- Joins four linear guide blocks to the mast and the ball nut's block of a lift; 50 a year.
- Datum: the top faces of the blocks, the centre plane, and the middle of the lower pair.
- Blocks: 34 wide, 57 long, at ±75, heights 0 and 200. Each has four M4 threads on a 26 square. One column of blocks must be located sideways; the other must be free to settle.
- Mast: steel tube 100 wide, from −55 up. Its face lies 8 in front of the datum. Two 11 mm holes go through it from front to back on the centre plane, at heights −30 and 205.
- Nut block: same face, from −95 to −65, held by two M8 screws from the front at ±35, height −80.
- Fixed stops pass behind; their screw heads come within 3.25 of the datum plane.
- Load: 220 N m forward, about 550 N a block, and 490 N of weight at the nut.

The mast has to be welded on, and welding warps a plate. I start from 10 mm S235, laser-cut, and mill the blocks' seats 2 deep after welding, all in one setting. That leaves the 8 mm that the mast's position asks for.

The metal left between the seats stands 2 behind the blocks' tops, 1.25 clear of the stops' screw heads. Its edge is useful too. At 58 from the centre it forms a shoulder for one column of blocks; on the other side it lies at 57, so those blocks stand 1 mm clear of it. They can settle by 0.25 mm each way, which is the room of their M4 screws in the 4.5 mm holes.

The plate is 190 wide at the blocks and 112 elsewhere. A window of 64 × 190 takes out about 0.9 kg where the mast's wall closes it.

The nut block's two M8 screws find 10 mm of thread in the full thickness. Two 9 mm holes on the centre line bolt the weldment to the mill.

CAD program (CadQuery, mm):

```python
"""Slide plate. The seats of the four blocks, with the shoulder that one pair lies against, are milled after the mast is welded on.
y is the height, and the middle of the lower blocks is at y = 500; z = 0 is the blocks' top faces, and +z points forward to the mast."""

import math
import cadquery as cq

RAIL_Y = 75
BLOCK, BLOCK_Z, BLOCK_PITCH = (24, 34, 57), (500, 700), 26
SADDLE_PLATE_T, SADDLE_PLATE_Z, SADDLE_PLATE_HALF = 8, (405, 725), (95, 56)  # its thickness at the blocks; half its width there, and between them
BLOCK_SEAT, SADDLE_WINDOW = 2, (64, 190, 15, (0, 580))  # the blocks' seats are milled so deep
NUT_BLOCK = (60, 90, 30)
NUT_Z = 405
NUT_BLOCK_HOLE_Y = 35
CLEAR = {2.5: 2.9, 3: 3.4, 4: 4.5, 5: 5.5, 6: 6.6, 8: 9}


def corners_of(a, b, at=(0, 0)):
    return [(at[0] + s * a / 2, at[1] + t * b / 2) for s, t in ((1, 1), (-1, 1), (-1, -1), (1, -1))]


BLOCK_HOLES = [p for s in (1, -1) for z in BLOCK_Z for p in corners_of(BLOCK_PITCH, BLOCK_PITCH, (s * RAIL_Y, z))]
NUT_BLOCK_POINTS = [(s * NUT_BLOCK_HOLE_Y, NUT_Z + NUT_BLOCK[2] / 2) for s in (1, -1)]
SLIDE_FIXTURE_POINTS = [(0, 470), (0, 705)]  # two M8 bolts through plate and mast hold the weldment on the mill
SEAT_EDGES = (RAIL_Y - BLOCK[1] / 2, 1 - RAIL_Y + BLOCK[1] / 2)

(low, top), (wide, narrow), pad = SADDLE_PLATE_Z, SADDLE_PLATE_HALF, SADDLE_PLATE_Z[1] - BLOCK_Z[1]
half = [(narrow, low), (narrow, BLOCK_Z[0] - pad), (wide, BLOCK_Z[0] - pad), (wide, BLOCK_Z[0] + pad), (narrow, BLOCK_Z[0] + pad), (narrow, BLOCK_Z[1] - pad), (wide, BLOCK_Z[1] - pad), (wide, top)]
back = cq.Workplane("XY", origin=(0, 0, -BLOCK_SEAT))
thickness = SADDLE_PLATE_T + BLOCK_SEAT

part = (
    back.polyline(half + [(-u, v) for u, v in half[::-1]])
    .close()
    .extrude(thickness)
    .edges("|Z")
    .fillet(5)
)

length, height, radius, middle = SADDLE_WINDOW
window = back.moveTo(*middle).rect(length, height).extrude(thickness).edges("|Z").fillet(radius)
part = part.cut(window)

for edge in SEAT_EDGES:
    side = math.copysign(wide, edge)
    seat = back.moveTo((edge + side) / 2, (low + top) / 2).rect(abs(side - edge), top - low).extrude(BLOCK_SEAT)
    part = part.cut(seat)

# Threads are plain at their major diameter
for points, d in ((SLIDE_FIXTURE_POINTS, CLEAR[8]), (BLOCK_HOLES, CLEAR[4]), (NUT_BLOCK_POINTS, 8)):
    part = part.cut(back.pushPoints(points).circle(d / 2).extrude(thickness))

result = part
```
